- Guides the conduit that brings welding wire from a drum to a robot's turning shoulder.
- Stands on top of a level square steel tube, 25 mm wide with 4 mm corner radii, 16 mm from its free end, and is joined to it for good. Datum: the tube's top, on its centre line.
- Conduit: up to 14 mm across, roughly along the tube. It must slide through and move up and down over about 20 mm in all as the robot turns, without jumping out.
- Pull: up to 100 N along the tube.
- 100 a year, for dusty shops.

The conduit needs room to move up and down but not sideways, so the eye is a plate with a tall closed slot, 16 × 36 mm. A 14 mm conduit has 2 mm of play across and 22 mm of travel. The slot runs from 18 to 54 mm above the tube, and its 7 mm corners leave no notch for the conduit to catch in. Left square by the laser, its edges would wear through a conduit that slides over them under load, so on both faces of the plate they are rounded to a radius of 2 mm before the eye is welded on.

The plate is 52 × 66 × 6 mm, with 18 mm of metal beside the slot and 12 mm above it, and 2 mm less at the faces, where the slot is rounded. The worst pull acts at the top of the slot: 100 N × 54 mm over the 17 mm that rest on the tube's flat top gives 53 MPa in a 6 mm plate.

S235 is laser-cut and welded to the tube, so the eye needs neither screw holes nor a folded foot.

The model, in build123d:

```python
"""Conduit eye, drawn lying flat: y = 0 is the tube's top and y points up from it; z runs along the tube, away from its free end."""

import math
from collections import namedtuple
from types import SimpleNamespace as Size
from build123d import *

Z = Vector(0, 0, 1)
BAR = Size(side=25, wall=2, x=-160, y=-85, z=263, end=-535, eye=-513, eye_t=6, foot=(70, 50, 12))
Seat = namedtuple("Seat", "name plane d depth rise cored lead", defaults=(0, 0, 0, 0))  # round face or bore: from rise above the plane to depth below
Flat = namedtuple("Flat", "name plane l w rise")  # faced rectangle
Keyseat = namedtuple("Keyseat", "name plane l w depth")  # slot with round ends along the plane's x


def rounded(points):
    """A polygon of (x, y) or (x, y, corner radius)."""
    spots, turns = [Vector(p[0], p[1]) for p in points], []
    for k, (spot, point) in enumerate(zip(spots, points)):
        r = point[2] if len(point) > 2 else 0
        back, on = (spots[k - 1] - spot).normalized(), (spots[(k + 1) % len(spots)] - spot).normalized()
        half = math.radians(back.get_angle(on)) / 2
        turns.append([spot + back * (r / math.tan(half)), spot + (back + on).normalized() * (r / math.sin(half) - r), spot + on * (r / math.tan(half))] if r else [spot])
    edges = []
    for turn, following in zip(turns, turns[1:] + turns[:1]):
        edges += [Edge.make_three_point_arc(*turn)] if len(turn) > 1 else []
        edges += [Edge.make_line(turn[-1], following[0])] if (turn[-1] - following[0]).length > 1e-6 else []
    sketch = Face(Wire(edges))
    return sketch if sketch.normal_at().Z > 0 else -sketch


def oblong(x0, x1, y0, y1, r=0):
    return rounded([(x0, y0, r), (x1, y0, r), (x1, y1, r), (x0, y1, r)])


def spun(profile, plane=Plane.XY):
    """A profile of (radius, height[, corner]) revolved about the plane's normal."""
    return Solid.revolve(Plane.XZ * rounded(profile), 360, Axis.Z).moved(plane.location)


def slab(x0, x1, y0, y1, z0, z1, r=0):
    return Solid.extrude(Pos(0, 0, z0) * oblong(x0, x1, y0, y1, r), Z * (z1 - z0))


def key(l, w, z0, z1):
    """A bar with round ends along x."""
    x, r = (l - w) / 2, w / 2
    ends = [Edge.make_three_point_arc((side * x, -side * r), (side * l / 2, 0), (side * x, side * r)) for side in (1, -1)]
    return Solid.extrude(Pos(0, 0, z0) * Face(Wire([ends[0], Edge.make_line((x, r), (-x, r)), ends[1], Edge.make_line((-x, -r), (x, -r))])), Z * (z1 - z0))


def machine(features):
    """Cuts seats, flats and holes into the piece that is being built."""
    bores = []
    for f in features:
        if isinstance(f, Flat):
            add(slab(-f.l / 2, f.l / 2, -f.w / 2, f.w / 2, 0, f.rise, 10 if min(f.l, f.w) > 72 else 5).moved(f.plane.location), mode=Mode.SUBTRACT)
        elif isinstance(f, Keyseat):
            add(key(f.l, f.w, -f.depth, 1).moved(f.plane.location), mode=Mode.SUBTRACT)
        elif isinstance(f, Seat):
            r = f.d / 2
            mouth = [(r, -f.lead), (r + f.lead, 0), (0, 0)] if f.lead else [(r, f.rise), (0, f.rise)]
            add(spun([(0, -f.depth), (r, -f.depth), *mouth], f.plane), mode=Mode.SUBTRACT)
        else:
            mouth = [(f.d / 2, -f.sunk[1]), (f.sunk[0] / 2, -f.sunk[1]), (f.sunk[0] / 2, 1)] if f.sunk else [(f.d / 2, 1)]
            bore = spun([(0, -f.depth), (f.d / 2, -f.depth), *mouth, (0, 1)])
            bores += [bore.moved(f.plane.location * Pos(x, y)) for x, y in f.points]
    if bores:
        add(bores, mode=Mode.SUBTRACT)


def centred(l, w, r=0):
    return oblong(-l / 2, l / 2, -w / 2, w / 2, r)


outline = oblong(-26, 26, 0, 66, 5) - Pos(0, 36) * centred(16, 36, 7)
t = BAR.eye_t
features = ()

with BuildPart() as piece:
    with BuildSketch():
        add(outline)
    extrude(amount=-t)
    machine(features)
    fillet([edge for side in piece.faces().filter_by(Axis.Z) for edge in side.inner_wires()[0].edges()], 2)  # the slot's edges, which the conduit slides over

result = piece.part
```
